Two clock faces lock back to back onto this hoop, which an arm holds at one side. Datum: hoop centre, mid-plane.

**Faces.** Each rests 35 mm out from the mid-plane. Its spigot, 328.4 mm across and set 0.7 mm low, enters the hoop and carries the face. Three hooks, at 50, 130 and 270° anticlockwise from 3 o'clock, lie 161 to 169 mm out along those lines. When locked, a hook's stop post stands 13 to 16 mm left of its centre line. A finger runs on to 19 mm right, gripping 1.5 mm behind the rest plane, with a 1 mm bump starting 12.9 mm right. Faces enter turned 14° anticlockwise.

**Arm.** A 56 mm tube, coped to 183 mm radius, on the horizontal through the centre; four M5 bolts on a 32 mm square.

**Load.** 114 N at the centre.

Mass up to 0.6 kg. Indoors, visible. 10,000 a year.

The hooks need a flange to grip and the arm needs a wide wall, so the section is a channel, 70 x 18 x 1.5 mm, with its flanges inward. In aluminium it weighs about 0.46 kg; steel would weigh 1.34 kg.

A 6063 channel is extruded, rolled soft, butt welded and aged to T6. The weld lies at the top, away from the arm. Rolling leaves the flange edges uneven, so a mill trues them to 165 mm radius, which gives the spigot 0.8 mm of play.

Each hook gets two notches with a 26 mm tab between them. The entry notch spans about 15° and its ends stop the turn. The other, 8 mm wide, takes the bump. Both reach 171.5 mm radius, about 1.7 mm beyond the hooks' outer corners, and have 2 mm corners. Four 5.5 mm holes take the arm's bolts.

The model, in OpenSCAD:

```openscad
// Band. Channel rolled to a hoop; its butt weld lies at the top, where it is least loaded, and is dressed flush.

$fn = 96;
HOOP_FN = 360;  // for the large radii
eps = 0.01;

BAND_R = 183;
BAND_Z = 35;
BAND_T = 1.5;  // a channel with its flanges inward
BORE_R = 165;
BAND_IN = BAND_R - BAND_T;
HOOK_ANGLES = [50, 130, 270];  // spaced unevenly, so that a face goes on one way up only
TWIST = 14;
TAB_W = 26;
DETENT_W = 8;
NOTCH_R = 171.5;
NOTCH_CORNER = 2;
STOP_T = 3;
BOLT_PITCH = 32;
BOLT_HOLE = 5.5;
BOLTS = [for (x = [-1, 1], y = [-1, 1]) [x, y] * BOLT_PITCH / 2];

// Corners of the channel's section, with its flanges reaching in to this radius.
function band_section(bore) =
    let (half = [[BAND_R, BAND_Z], [bore, BAND_Z], [bore, BAND_Z - BAND_T], [BAND_IN, BAND_Z - BAND_T]])
    concat(half, [for (i = [3:-1:0]) [half[i][0], -half[i][1]]]);

// Side of a notch, from within the bore out to the band's radius.
function edge(x, turn = 0) = [
    for (r = [BORE_R - 2 * NOTCH_CORNER, BAND_R])
        let (a = acos(x / r) + turn)
        [r * cos(a), r * sin(a)]
];

module notch(start, end) {
    offset(r = NOTCH_CORNER)
        offset(delta = -NOTCH_CORNER)
            intersection() {
                circle(r = NOTCH_R, $fn = HOOP_FN);
                polygon([start[0], start[1], end[1], end[0]]);
            }
}

// The detent's notch and the entry notch, each side of a tab at 12 o'clock. The entry's ends are the two stops.
module pair() {
    linear_extrude(height = BAND_Z + eps) {
        notch(edge(TAB_W / 2 + DETENT_W), edge(TAB_W / 2));
        notch(edge(-TAB_W / 2), edge(-TAB_W / 2 - STOP_T, TWIST));
    }
}

module band() {
    difference() {
        rotate_extrude($fn = HOOP_FN)
            polygon(band_section(BORE_R));

        for (flip = [0, 180], angle = HOOK_ANGLES)
            rotate([0, flip, 0])
                rotate(angle - 90)
                    pair();

        for (p = BOLTS)
            translate([0, p[0], p[1]])
                rotate([0, -90, 0])
                    cylinder(d = BOLT_HOLE, h = BAND_R + eps);
    }
}

band();
```
